A small vacuum switch has its air port at one end and its plug at the other. This is the lower half of its housing. Origin: the axis shared by port and plug; x runs towards the plug, z towards the face.

- Port: collar against x = −31, stub 6 mm across and 6 mm long, 2 mm bore.
- Plug: collar against x = 34, stub 7 mm across and 6 mm long, with a flat 2.7 mm above the axis that takes the cable nut's torque. Four leads loop below the board.
- Board: 48.5 × 14.6 × 1 mm, centred at x = 2.25, underside at z = 1.6.
- Pressure cell under the board at x = −18: 3 mm round, 2.75 mm deep, with a 1.8 × 0.8 O-ring. It must see only the port's air.
- Cover: glued to this part; skirts 15.2 mm apart inside, from x = −22.3 to 26.8; four posts press on the board's corners from above.
- Room: 18.6 mm wide, down to z = −8; over the last 8 mm at the plug end, a ledge at z = −7.5 carries the switch.
- Clamped end to end with 45 N; wiped damp. 250 a year.

Port, plug and clamp force all act at the ends, so the ends are solid blocks, 8.5 and 7 mm long, joined by a 1.5 mm floor. The middle is open for the board and for the cover's skirts. The clamp's 45 N runs along the axis, 6.75 mm above the middle of the floor. The bare floor would bend at 45 × 6.75 / (17.6 × 1.5² / 6) = 46 MPa, about all that printed nylon bears, so the switch is clamped only once the cover is glued on and closes the box. At 250 a year I print it in nylon powder, which makes the crossing air way without a mould. Lacquer closes the pores.

The cell stands in an 8 mm boss. Its bore is reamed to 3.175 mm, because a printed wall is too rough for a 0.8 mm O-ring. From its foot a 2 mm way runs to the small gap behind the port's stub.

Both stubs are glued, with 0.2 mm round them. The plug's seat is D-shaped, so the flat, and not the glue alone, takes the nut's torque. Four corner posts carry the board at z = 1.6, and a low rim, 14.7 mm wide, centres the cover with 0.25 mm a side.

The part in OpenSCAD (millimetres):

```openscad
// Switch base.

$fn = 96;
eps = 0.01;

DRILL_POINT = tan(31);  // depth of a 118 degree point for each millimetre of radius
SWITCH_X = [-31, 34];
COVER_X = [-22.5, 27];
SWITCH_WIDTH = 17.6;
FACE_Z = 9;
END_Z = 8.3;
BACK_Z = -7.5;
FLOOR = 1.5;
SKIN = 1.2;
BOARD_Z = 1.6;
POST = [2, 1.8];  // the four corner posts that clamp the board
CELL_X = -18;
CELL_BOSS_D = 8;
CELL_SEAT_D = 3.175;
PORT_STUB = [6, 6];
PORT_BORE = 2;
PLUG_STUB = [7, 6];
PLUG_FLAT = 2.7;  // the flat clocks the plug and takes the nut's torque
PLAY = 0.25;  // a side, beside printed faces
GLUE = 0.2;

INNER_WIDTH = SWITCH_WIDTH - 2 * SKIN;
CELL_BOSS_TOP = BOARD_Z - 0.9;
CELL_SEAT_DEPTH = 4;

length = COVER_X[1] - COVER_X[0];
floor_z = BACK_Z + FLOOR;
way = CELL_BOSS_TOP - CELL_SEAT_DEPTH + 0.6;
stub_end = SWITCH_X[0] + PORT_STUB[1];
rim_y = INNER_WIDTH / 2 - PLAY;

// Places children so that their z runs along +x, with their x along +y.
module along_x(x, y = 0, z = 0) {
    translate([x, y, z]) rotate([90, 0, 90]) children();
}

module body() {
    difference() {
        along_x(SWITCH_X[0])
            linear_extrude(SWITCH_X[1] - SWITCH_X[0])
                translate([0, (BACK_Z + END_Z) / 2])
                    offset(r = 1)
                        square([SWITCH_WIDTH - 2, END_Z - BACK_Z - 2], center = true);
        translate([COVER_X[0], -SWITCH_WIDTH / 2 - eps, floor_z])
            cube([length, SWITCH_WIDTH + 2 * eps, FACE_Z - floor_z]);
    }
}

// A rim that locates the cover, and the board's posts
module rim_and_posts() {
    for (side = [0, 1]) mirror([0, side, 0]) {
        translate([COVER_X[0] - eps, rim_y - 1, floor_z - eps])
            cube([length + 2 * eps, 1, 1.5 + eps]);
        for (x = [COVER_X[0] - eps, COVER_X[1] - POST[0]])
            translate([x, rim_y - POST[1], floor_z - eps])
                cube([POST[0] + eps, POST[1], BOARD_Z - floor_z + eps]);
    }
}

// The pressure cell's boss
module cell_boss() {
    translate([0, 0, floor_z - eps])
        linear_extrude(CELL_BOSS_TOP - floor_z + eps) {
            translate([CELL_X, 0]) circle(d = CELL_BOSS_D);
            translate([COVER_X[0] - eps, -CELL_BOSS_D / 2])
                square([CELL_X - COVER_X[0] + eps, CELL_BOSS_D]);
        }
}

// Its reamed seat, and the way to the port
module cell_seat() {
    r = CELL_SEAT_D / 2;
    translate([CELL_X, 0, CELL_BOSS_TOP])
        rotate_extrude()
            polygon([
                [0, -CELL_SEAT_DEPTH - r * DRILL_POINT],
                [r, -CELL_SEAT_DEPTH],
                [r, -0.3],
                [r + 0.3, 0],
                [r + 0.3, eps],
                [0, eps]
            ]);
    along_x(stub_end, 0, way)
        cylinder(d = PORT_BORE, h = CELL_X - stub_end);
}

// Glued seats of the port and the plug
module stub_seats() {
    along_x(SWITCH_X[0] - eps)
        cylinder(r = PORT_STUB[0] / 2 + GLUE, h = PORT_STUB[1] + 1 + eps);
    along_x(COVER_X[1] - eps)
        linear_extrude(SWITCH_X[1] - COVER_X[1] + 2 * eps)
            difference() {
                circle(PLUG_STUB[0] / 2 + GLUE);
                translate([-PLUG_STUB[0] / 2, PLUG_FLAT + GLUE])
                    square([PLUG_STUB[0], 2]);
            }
}

difference() {
    union() {
        body();
        rim_and_posts();
        cell_boss();
    }
    cell_seat();
    stub_seats();
}
```
